Beginners fly into walls. Each rotor of this 138 g quadcopter needs something on its outboard side that meets the wall before the blades do, over at least 55° to each side of the arm.

Datum: rotor axis and the pod's flat top. The blades sweep a radius of 66 mm, between 22 and 29 mm up. A fixed round cap, 18.5 mm across, stands on the axis to above 7 mm. A motor hump 14 mm across, centred 12.15 mm inboard, joins it, and from 8.5 mm inboard the pod's top rises toward the hump, so the inboard side is not free. The pod has one boss for a 1.4 mm screw, 11.8 mm outboard. Stay within 90 mm of the axis, for the carton.

A drift into a wall at 0.5 m/s brings 17 mJ, shared by two guards. Mass counts, and owners replace the part with a screwdriver. Make 400,000 a year, four to an aircraft.

One screw can't stop a long hoop from twisting, so a collar 5.5 mm high wraps the cap and keeps the guard from tilting. The cap is round, so the screw both holds the guard down and keeps it from turning. The collar is open inboard for the motor hump.

Two struts, 3 mm wide, run low under the blades and then knee up to the hoop. They taper from 4 mm deep at the collar, where bending is greatest, to 2.7 mm. The hoop covers 61° to each side at 85 mm radius. It is 2.9 mm wide and 4.4 mm deep in the middle, 3 mm at the ends. Cored balls close the ends, so no sharp tip meets a wall or a hand. A full ball, cored from below, ends in an edge of about 40° at its lower rim, so each is cut off flat 3.2 mm below its middle. That leaves a rim 0.75 mm wide.

Injection-moulded polypropylene bends and springs back. The mould parts along the middle of every rod.

The light section bends easily, so it needs room. With a hoop at 73 to 79.5 mm radius, on struts 2.4 mm wide that join it at 28°, the balls stand about 3 mm from the blades. The 42 mm of hoop beyond each strut resists with 0.24 N/mm at most, so by estimate the balls reach the blades under less than 1 N. That absorbs about 1 mJ of the 8.6 mJ that falls to each guard.

So the whole hoop lies at 85 mm radius, and the wider struts join it at 45°. The balls have 14.6 mm to give, and reach 89.4 mm from the axis. At an estimated 0.12 N/mm they take ½ × 0.12 × 14.6² = 13 mJ before they touch the blades, half as much again as their share, for about 0.5 g more.

The model, in FreeCAD:

```python
"""Guard. A hoop of upright oval section, deepest in its middle, on two struts that taper from the collar.

The rotor's axis is z and x points outboard along the arm. The pod's flat top lies at z = 76.5, not at 0."""

import math
import FreeCAD as App
import Part
from FreeCAD import Vector

DRAFT = 1.0
SMALL_HOLE = 1.6
SMALL_WELL = 3.0
POD_TOP = 76.5
CAP_R = 9.25
GUARD_ARC = [(0, 85), (23, 85), (45, 85), (53, 85), (61, 85)]        # angle from the arm, radius; the struts meet the hoop at the third
GUARD_LOW, GUARD_TILT = 99.5, 9.5
HOOP_WIDTH, HOOP_DEPTHS = 2.9, (4.4, 3)                 # in the middle and at the balls
BALL_R, BALL_HALF, BALL_FLAT = 4.4, 5.6, 3.2            # the flat underside lies so far below the middle
BALL_CORE = [(0, -7), (2.95, -7), (2.75, 1.5), (1.7, 3.7), (0, 4.2)]          # cored from below
STRUT_WIDTH, STRUT_DEPTHS = 3, (4, 3.3, 2.7)          # at the collar, the knee and the hoop
STRUT_Z, STRUT_ROOT, STRUT_KNEE, STRUT_BEND = 79.5, (76, 10), 54, 16
COLLAR_R, COLLAR_TOP, COLLAR_GAP = 10.6, 82, 42
GUARD_SCREW_AT, GUARD_BOSS, GUARD_SEAT = 11.8, 5.4, POD_TOP + 1.2


def tan(degrees):
    return math.tan(math.radians(degrees))


def polar(r, degrees):
    return r * math.cos(math.radians(degrees)), r * math.sin(math.radians(degrees))


def turned(profile):
    """A body of revolution about an upright axis, from (radius, height) corners."""
    outline = Part.makePolygon([Vector(r, 0, z) for r, z in profile + profile[:1]])
    return Part.Face(outline).revolve(Vector(0, 0, 0), Vector(0, 0, 1), 360)


def pin(d, tip, root, draft=DRAFT):
    """An upright boss or core pin: d across at the height tip, widening toward root."""
    return turned([(0, tip), (d / 2, tip), (d / 2 + abs(root - tip) * tan(draft), root), (0, root)])


def lofted(*outlines):
    """A body with straight flanks through outlines of corners in space."""
    return Part.makeLoft([Part.makePolygon([Vector(*corner) for corner in o + o[:1]]) for o in outlines], True, True)


def guard_point(angle, r):
    """A point of the guard's hoop, which lies in a plane that rises inboard."""
    x, y = polar(r, angle)
    return Vector(x, y, GUARD_LOW + (GUARD_ARC[0][1] - x) * tan(GUARD_TILT))


def strut_line(side):
    """A strut's upright plane, and the knee and the end of the strut in it."""
    root = Vector(*polar(STRUT_ROOT[1], side * STRUT_ROOT[0]), 0)
    end = guard_point(side * GUARD_ARC[2][0], GUARD_ARC[2][1])
    run = Vector(end.x, end.y, 0) - root
    return App.Placement(root, App.Rotation(Vector(1, 0, 0), run)), (STRUT_KNEE, STRUT_Z), (run.Length, end.z)


def bent(start, corner, end, radius):
    """Two lines joined by an arc at their corner."""
    back = (start - corner).normalize()
    ahead = (end - corner).normalize()
    half = back.getAngle(ahead) / 2
    first = corner + back * (radius / math.tan(half))
    last = corner + ahead * (radius / math.tan(half))
    middle = corner + (back + ahead).normalize() * (radius / math.sin(half) - radius)
    return [Part.LineSegment(start, first), Part.Arc(first, middle, last), Part.LineSegment(last, end)]


def strut(side):
    plane, knee, end = strut_line(side)
    rise = math.degrees(math.atan2(end[1] - knee[1], end[0] - knee[0]))
    stations = list(zip(((0, STRUT_Z), knee, end), ((0, 1), (-tan(rise / 2), 1), polar(1, 90 + rise)), STRUT_DEPTHS))
    top, bottom = ([Vector(spot[0] + up[0] * s * depth / 2, 0, spot[1] + up[1] * s * depth / 2) for spot, up, depth in stations] for s in (1, -1))
    curves = bent(*top, STRUT_BEND - STRUT_DEPTHS[1] / 2)
    curves.append(Part.LineSegment(top[-1], bottom[-1]))
    curves += bent(*bottom[::-1], STRUT_BEND + STRUT_DEPTHS[1] / 2)
    curves.append(Part.LineSegment(bottom[0], top[0]))
    profile = Part.Face(Part.Wire([curve.toShape() for curve in curves]))
    bar = profile.translated(Vector(0, -STRUT_WIDTH / 2, 0)).extrude(Vector(0, STRUT_WIDTH, 0))
    bar = bar.makeFillet(0.8, [edge for edge in bar.Edges if edge.Length > STRUT_DEPTHS[0] + 1])
    return bar.transformed(plane.toMatrix())


path = Part.BSplineCurve()
path.interpolate([guard_point(-a, r) for a, r in GUARD_ARC[:0:-1]] + [guard_point(a, r) for a, r in GUARD_ARC])

oval = Part.Ellipse(Vector(0, 0, BALL_HALF), Vector(BALL_R, 0, 0), Vector(0, 0, 0))
arc = Part.ArcOfEllipse(oval, 0, math.acos(-BALL_FLAT / BALL_HALF)).toShape()
rim = Vector(BALL_R * math.sqrt(1 - (BALL_FLAT / BALL_HALF) ** 2), 0, -BALL_FLAT)            # leaves the core a blunt rim
flat = Part.makeLine(rim, Vector(0, 0, -BALL_FLAT))
axis = Part.makeLine(Vector(0, 0, -BALL_FLAT), Vector(0, 0, BALL_HALF))
ball = Part.Face(Part.Wire([arc, flat, axis])).revolve(Vector(0, 0, 0), Vector(0, 0, 1), 360)

guard = turned([(0, POD_TOP), (COLLAR_R, POD_TOP), (COLLAR_R + 0.05, STRUT_Z), (COLLAR_R, COLLAR_TOP - 0.4), (COLLAR_R - 0.4, COLLAR_TOP), (0, COLLAR_TOP)])
screw = Vector(GUARD_SCREW_AT, 0, 0)
boss = turned([(0, POD_TOP), (GUARD_BOSS / 2, POD_TOP), (GUARD_BOSS / 2 + 0.05, STRUT_Z), (GUARD_BOSS / 2, COLLAR_TOP + 0.6), (0, COLLAR_TOP + 0.6)])
guard = guard.fuse(boss.translated(screw))
for core in (pin(SMALL_WELL, GUARD_SEAT, 84), pin(SMALL_HOLE, POD_TOP - 1, 80, 0)):
    guard = guard.cut(core.translated(screw))
for side in (1, -1):
    guard = guard.fuse(strut(side))
guard = guard.cut(turned([(0, POD_TOP - 1), (CAP_R + 0.15, POD_TOP - 1), (CAP_R + 0.05, STRUT_Z), (CAP_R + 0.15, 84), (0, 84)]))
guard = guard.cut(lofted(*([(0, 0, z), (*polar(16, 180 - a), z), (*polar(16, 180 + a), z)] for z, a in ((POD_TOP - 1, COLLAR_GAP + 0.5), (STRUT_Z, COLLAR_GAP), (84, COLLAR_GAP + 0.5)))))

sections = []
for t in (k / 12 for k in range(13)):
    u = path.parameterAtDistance(path.length() * t, path.FirstParameter)
    spot, along = path.value(u), path.tangent(u)[0]
    across = along.cross(Vector(0, 0, 1)).normalize()
    down = along.cross(across)
    depth = HOOP_DEPTHS[0] + (HOOP_DEPTHS[1] - HOOP_DEPTHS[0]) * (2 * t - 1) ** 2
    section = Part.Ellipse(spot + down * (depth / 2), spot - across * (HOOP_WIDTH / 2), spot)
    sections.append(Part.Wire(section.toShape()))
guard = guard.fuse(Part.makeLoft(sections, True, False, False, 8))

for end in (path.StartPoint, path.EndPoint):
    guard = guard.fuse(ball.translated(end))
    guard = guard.cut(turned(BALL_CORE).translated(end))

result = guard.removeSplitter()
Part.show(result)
```
